Quadcopter arms end in a short foot, too short for the battery slung below. This piece extends the foot down to the floor. Heights are from the floor; x is the distance from the aircraft's middle.

- The foot is an upright blade whose end is at height 45, from x = 201.5 to 212. It is 4.3 mm thick there and gains 0.024 mm per mm of height.
- It has two windows. The lower runs from height 50.5 (x 205.8 to 210.4) to 64.8 (x 205.5 to 220.2), with 2 mm corners. The upper starts at 69.2 (x 205.4 to 223.2). These sizes are taken 5.4 mm out from the blade's mid-plane, on this piece's side; from there the windows narrow by 1° a side.
- Fasteners may come through the windows from the foot's far side.
- Above height 57 a gusset stands out from the foot's side, between x = 200.2 and 202.8. The arm's underside is at height 83 at x = 200 and rises outward; the upper window ends 1 mm below it.
- A motor screw at x = 218.3, 6.7 mm out from the blade's mid-plane on this piece's side, must stay reachable from below with a straight 2.5 mm hex key.
- Load: 34 N at the floor, upward or sideways.
- The same piece must fit all four arms. 20,000 a year; owners replace it at the field.

At 20,000 a year, with windows to lock into, this is a moulding. PA6-GF30 is stiff and tough enough for landings. It parts at the face that lies on the foot, so everything draws straight.

The leg is 8.5 mm thick: a 2.2 mm rim braced by a zigzag of 1.8 mm ribs. The three lowest pockets are open; a 2.2 mm web closes the others, from height 26 up. A sideways knock away from the foot bends the leg up to its lower screw, at height 60.7. With the rim alone, 34 x 60.7 / (2 x 2.2 x 8.5² / 6) = 39 MPa, where damp PA6-GF30 bears about 100.

Screws alone shouldn't take the upward knock. A cup holds the lowest 3 mm of the foot, a hollow key fills the lower window with 0.1 mm play, and a 7.6 mm spigot enters the upper one. Key and spigot end 0.2 mm short of the foot's far side, so washers there clamp the foot itself. Both have pilots, 2.8 mm at the mouth, for 3.5 mm tapping screws.

Sideways, away from the foot, only the screws hold. The leg pries on its top edge, and the lower screw takes 34 x 80 / (80 - 60.7) = 141 N. A 13 mm screw has 9 mm of full thread in the nylon: 141 / (π x 3.5 x 9) = 1.4 MPa in shear, which is little.

The outer edge bulges to x = 216 at most, which lets the hex key past.

The model, in CadQuery:

```python
"""Left leg, lying on its side: x is the distance from the aircraft's middle, y the height above the floor, and z = 0 the face that lies on the foot, with the foot towards +z."""

import math
import cadquery as cq

FOOT_DROP = 53
LEG_RISE = 45  # what the legs add below the feet
ARM_TOP = LEG_RISE + FOOT_DROP
DRAFT, INSIDE_CORNER = 1, 0.6
CELL_CORNER = 0.9
PAD_DEEP = 7
FOOT_T, FOOT_DRAFT, FOOT_STRUT = 5.4, 0.7, 4.4
FOOT_HEEL, FOOT_SOLE, FOOT_TOE = 200.5, (201.5, 212), 243.5
FOOT_BAR = 31  # depth of the strut between the foot's two windows
LEG_T, LEG_WALL, LEG_RIB, LEG_CUP, LEG_CUP_H = 8.5, 2.2, 1.8, 3.5, 3
LEG_SOLE, LEG_KNEE, LEG_HIP, LEG_HEAD, LEG_H = (196, 210), (189, 36), 57, (203, 215), 80
LEG_BELLY = (216, 50)  # a straight key passes it to the motor's screws
LEG_ZIGZAG = [(197, 1), (212, 14), (193, 25), (215, 36), (198, 48)]
SPIGOT_D, SPIGOT_X, SPIGOT_PILOT, SPIGOT_PLAY, SPIGOT_NIP = 7.6, 210, 2.8, 0.35, 0.2  # the leg's fastening
SPIGOT_Y = [ARM_TOP - FOOT_BAR + side * ((FOOT_STRUT + SPIGOT_D) / 2 + SPIGOT_PLAY) for side in (-1, 1)]
KEY_PLAY, KEY_WALL = 0.15, 1.6  # the key that fills the foot's lower window


def tan(degrees):
    return math.tan(math.radians(degrees))


def outline(points):
    return cq.Wire.makePolygon([cq.Vector(*p) for p in points], close=True)


def bar(a, b, width):
    """Corners of a strip from a to b."""
    (ax, ay), (bx, by) = a, b
    share = width / 2 / math.hypot(bx - ax, by - ay)
    dx, dy = -(by - ay) * share, (bx - ax) * share
    return [(ax - dx, ay - dy), (bx - dx, by - dy), (bx + dx, by + dy), (ax + dx, ay + dy)]


def filleted(wire, radius):
    """A closed outline with all its corners rounded."""
    face = cq.Face.makeFromWires(wire)
    return face.fillet2D(radius, face.Vertices()).outerWire()


def rounded(cell):
    """An opening between ribs, with its corners rounded."""
    return cell.outerWire().offset2D(-CELL_CORNER)[0].offset2D(CELL_CORNER)[0]


def drafted(wire, height, z=0):
    """A prism that starts at z and narrows along its height."""
    wire = wire.translate(cq.Vector(0, 0, z))
    return cq.Workplane("XY").add(wire).toPending().extrude(height, taper=DRAFT)


def foot_edges(depth, inset=0):
    """x of the foot's inner and outer edge, so far below the arm's top."""
    share = (depth - PAD_DEEP) / (FOOT_DROP - PAD_DEEP)
    slope = (FOOT_TOE - FOOT_SOLE[1]) / (FOOT_DROP - PAD_DEEP)
    return FOOT_HEEL + share * (FOOT_SOLE[0] - FOOT_HEEL) + inset, FOOT_TOE + share * (FOOT_SOLE[1] - FOOT_TOE) - inset * math.hypot(1, slope)


def foot_band(upper, lower, inset=0):
    """Corners of the foot between two depths, as it lies on the leg."""
    (a, b), (c, d) = foot_edges(upper, inset), foot_edges(lower, inset)
    return [(a, ARM_TOP - upper), (c, ARM_TOP - lower), (d, ARM_TOP - lower), (b, ARM_TOP - upper)]


def leg_plan():
    plan = (
        cq.Workplane("XY")
        .polyline([(LEG_HEAD[1], LEG_H), (LEG_HEAD[0], LEG_H), (LEG_HEAD[0], LEG_HIP), LEG_KNEE, (LEG_SOLE[0], 0), (LEG_SOLE[1], 0)])
        .threePointArc(LEG_BELLY, (LEG_HEAD[1], LEG_H))
        .close()
    )
    return filleted(plan.val(), 3)


def leg_key(inset):
    """The foot's lower window, as it lies on the leg."""
    window = outline(foot_band(FOOT_BAR + FOOT_STRUT / 2, FOOT_DROP - 5.5, FOOT_STRUT))
    return filleted(window, 2).offset2D(-inset)[0]


def make_left_leg():
    spigots = [(SPIGOT_X, y) for y in SPIGOT_Y]
    heights = [FOOT_T - 2 * (ARM_TOP - PAD_DEEP - y) * tan(FOOT_DRAFT) - SPIGOT_NIP for y in SPIGOT_Y]
    leg = drafted(leg_plan(), -LEG_T)

    # A rim and a zigzag of ribs: pockets that end below the foot are open, the others closed by a web
    pockets = cq.Sketch().face(leg_plan().offset2D(-LEG_WALL)[0])
    for a, b in zip(LEG_ZIGZAG, LEG_ZIGZAG[1:]):
        pockets = pockets.face(outline(bar(a, b, LEG_RIB)), mode="s")
    for x, y in spigots:
        pockets = pockets.face(outline(bar((x - 25, y), (x + 25, y), LEG_RIB)), mode="s")
    pockets = pockets.push(spigots).circle(SPIGOT_D / 2, mode="s").reset().clean()
    for pocket in pockets.faces().vals():
        if pocket.Area() > 12:
            is_open = pocket.BoundingBox().ymax < LEG_RISE - LEG_WALL
            leg = leg.cut(drafted(rounded(pocket), LEG_T + 0.5 if is_open else LEG_T - LEG_WALL, -LEG_T))
    leg = leg.edges(
        cq.selectors.BoxSelector((0, -10, -LEG_WALL - 0.01), (300, 100, -LEG_WALL + 0.01))
    ).fillet(INSIDE_CORNER)

    # A cup that the foot stands in, a key that fills its lower window and a spigot in the upper one; these two end short of the foot's far side, so that the washers land on the foot
    cup = (
        cq.Sketch()
        .face(outline(foot_band(FOOT_DROP - LEG_CUP_H, FOOT_DROP + LEG_WALL, -LEG_WALL)))
        .face(outline(foot_band(FOOT_DROP - LEG_CUP_H - 1, FOOT_DROP + 0.1, -KEY_PLAY)), mode="s")
        .face(leg_plan().offset2D(-0.2)[0], mode="i")
        .clean()
    )
    for face in cup.faces().vals():
        leg = leg.union(drafted(face.outerWire(), LEG_CUP))
    leg = leg.union(drafted(leg_key(KEY_PLAY), heights[0]))
    hollow = (
        cq.Sketch()
        .face(leg_key(KEY_PLAY + KEY_WALL))
        .push([(SPIGOT_X, SPIGOT_Y[0] - SPIGOT_D / 2 + 0.5 + 20 / 2)])
        .rect(30, 20, mode="s")
        .reset()
        .clean()
    )
    leg = leg.cut(drafted(rounded(hollow.faces().vals()[0]), -heights[0], heights[0]))
    leg = leg.union(cq.Workplane("XY").center(*spigots[1]).circle(SPIGOT_D / 2).extrude(heights[1], taper=DRAFT))
    for (x, y), height in zip(spigots, heights):
        pilot = cq.Solid.makeCone(SPIGOT_PILOT / 2 - 0.1, SPIGOT_PILOT / 2, height + LEG_T, cq.Vector(x, y, -LEG_T), cq.Vector(0, 0, 1))
        leg = leg.cut(cq.Workplane(obj=pilot))
    return leg


result = make_left_leg()
```
